Lid for the dust bin of a robot vacuum, opened over a waste bin by thumb, without tools. Datum: centre of the bin's rim, z up from its top face.
- Rim: 109.2 x 82.2 mm outside, corner radius 11.6; opening 102 x 75 mm.
- A foam gasket, glued under the lid along its edge, is to be squeezed to 1.4 mm on the rim. It pushes back with about 6 N.
- The bin has a catch at the middle of each long side, 14 mm wide, its face at y ±41.1 and its underside at z −8.6.
- The robot's cover presses down on the lid at z 3.4, on a ring of 44 mm diameter centred at y −13.
- A filter stands in the bin from y 16 to 27, and ribs must stay clear of it. The foam seal along its top, from y 23 to 27, is to be squeezed to 2.1 mm by a flat underside of the lid at z 1.4.
- At each catch the robot leaves a pocket 28 mm wide, out to y ±61.5, with its floor at z −11.7.
- The user should see how full the bin is.
- 50,000 a year, from a mould without slides.

Clear polycarbonate shows the dust. Clear ABS would too, but is not springy enough for latches that bend at every emptying. The lid is a 2 mm plate with the rim's outline, its underside at z 1.4 and its top at 3.4 where the cover presses.

Three cross ribs, 8 mm deep, keep the plate flat so that the gasket is squeezed evenly between the latches. They stand ahead of and behind the filter. Two shorter ribs along the sides centre the lid in the opening.

A latch hangs at each catch, about 1.2 mm thick, with its barb 10 mm down. The barb reaches 0.9 mm inside the rim's edge, so fitting it bends the latch by 1.5 × 1.2 × 0.9 / 10² = 1.6%. ABS takes about 1.8% once, but only 60% of that, 1.1%, when it is bent often, so latches of ABS would crack in use. Clear polycarbonate takes about 4% once and 2.4% often. A radius of 0.5 mm rounds the corner between each latch and the plate's underside, where a sharp one would gather the strain. It presses less than 0.1 mm into the gasket's edge, which the foam takes up. A thumb tab sticks out 6 mm at the latch's foot, and lifting it swings the barb free.

Slots through the plate above the barbs let the mould reach them from above, and the tabs stand clear of the plate, so no slides are needed.

The model, in build123d:

```python
"""Bin lid of clear polycarbonate, in the robot's coordinates: the centre of the bin's rim lies at y 13, and its top face at z 54.2."""

import math
from build123d import *

JOIN = Mode.ADD
CUT = Mode.SUBTRACT
ASIDE = Mode.PRIVATE
SIDES = (1, -1)  # left, right
THIN = 1.6
DRAFT = 1.0
RIB_DRAFT = 0.6
BIN = (106, 79)
BIN_Y = 13
BIN_ROUND = 10
BIN_WALL, FLANGE = 2, (BIN[0] + 2 * THIN, BIN[1] + 2 * THIN)
BIN_ROOM = (BIN[0] - 2 * BIN_WALL, BIN[1] - 2 * BIN_WALL)
LID_Z = 55.6
CATCH_Z = 45.6
LATCH_W = 16
LATCH_ROUND = 0.5  # at the latch's root
THUMB_TAB = (15, 6, 1.8)
LID_RIBS, LID_RIB_H = [(-23.5, 84), (10, 99), (46, 95)], 8  # y and length


def both(x, y):
    return [(s * x, y) for s in SIDES]


def lean(height, draft):
    return abs(height) * math.tan(math.radians(draft))


def drafted(sketch, start, end, draft=DRAFT, mode=JOIN):
    """The sketch drawn from one height to another; its sizes hold at the start and shrink from there."""
    prisms = [Solid.extrude_taper(face, (0, 0, abs(end - start)), draft) for face in sketch.faces()]
    add([(p if end > start else p.mirror(Plane.XY)).moved(Pos(0, 0, start)) for p in prisms], mode=mode)


def block(size, start, end, corner=0, draft=DRAFT, mode=JOIN):
    """A drafted rectangle whose sizes hold at the start."""
    with BuildSketch() as outline:
        RectangleRounded(*size, corner) if corner else Rectangle(*size)
    drafted(outline.sketch, start, end, draft, mode)


def rib(size, root, tip, corner=0, draft=RIB_DRAFT, mode=JOIN):
    """A drafted rectangle whose sizes hold at its tip."""
    more = lean(tip - root, draft)
    block((size[0] + 2 * more, size[1] + 2 * more), root, tip, corner and corner + more, draft, mode)


def latches():
    """Places at the flange's edge; their y points outward."""
    return [Pos(0, BIN_Y) * Rot(0, 0, a) * Pos(0, FLANGE[1] / 2) for a in (0, 180)]


def latch_windows(mode):
    with Locations(*latches()), Locations((0, -0.3)):
        rib((LATCH_W - 6.4, 1.3), LID_Z + BIN_WALL, CATCH_Z, mode=mode)
    with Locations(*latches()), Locations((0, 1.55 + 4)):  # the room over a thumb tab
        rib((LATCH_W + 2, 8), LID_Z + BIN_WALL, CATCH_Z - 2.6 + THUMB_TAB[2], mode=mode)


top, tip = LID_Z + BIN_WALL, CATCH_Z - 2.6
with BuildPart() as lid:
    with Locations((0, BIN_Y)):
        block(FLANGE, LID_Z, top, BIN_ROUND + THIN)
    with Locations(*both(BIN_ROOM[0] / 2 - 1, BIN_Y - 5)):
        rib((1.3, 40), LID_Z, LID_Z - 4.5)
    for y, length in LID_RIBS:  # they keep the lid flat on its gasket
        with Locations((0, y)):
            rib((length, 1.2), LID_Z, LID_Z - LID_RIB_H)
    with BuildPart(mode=ASIDE) as barb:
        with BuildSketch(Plane.YZ):
            Polygon((-0.9, CATCH_Z), (-0.9, CATCH_Z - 0.5), (0.3, tip), (0.6, tip), (0.6, CATCH_Z), align=None)
        extrude(amount=LATCH_W / 2 - 3.3, both=True)
    with BuildPart(mode=ASIDE) as root:  # rounds the corner that is stretched as the latch opens; it is sunk a little into plate and latch
        foot, side = (0.23 - LATCH_ROUND, LID_Z + 0.01), (0.23, LID_Z + 0.01 - LATCH_ROUND)
        with BuildSketch(Plane.YZ):
            with BuildLine():
                TangentArc(foot, side, tangent=(1, 0))
                Polyline(side, (0.6, side[1]), (0.6, LID_Z + 0.4), (foot[0], LID_Z + 0.4), foot)
            make_face()
        extrude(amount=LATCH_W / 2 - 0.05, both=True)
    with Locations(*latches()):
        with Locations((0, 0.2)):
            block((LATCH_W, 3), LID_Z, top)
        with Locations((0, 0.95)):
            rib((LATCH_W - 0.3, 1.2), LID_Z, tip)
        add(barb.part)
        add(root.part)
        with Locations((0, 1.05 + THUMB_TAB[1] / 2)):  # lifting it bends the latch open
            block((THUMB_TAB[0], THUMB_TAB[1] + 1), tip + THUMB_TAB[2], tip, 0.8)
    latch_windows(CUT)

result = lid.part
```
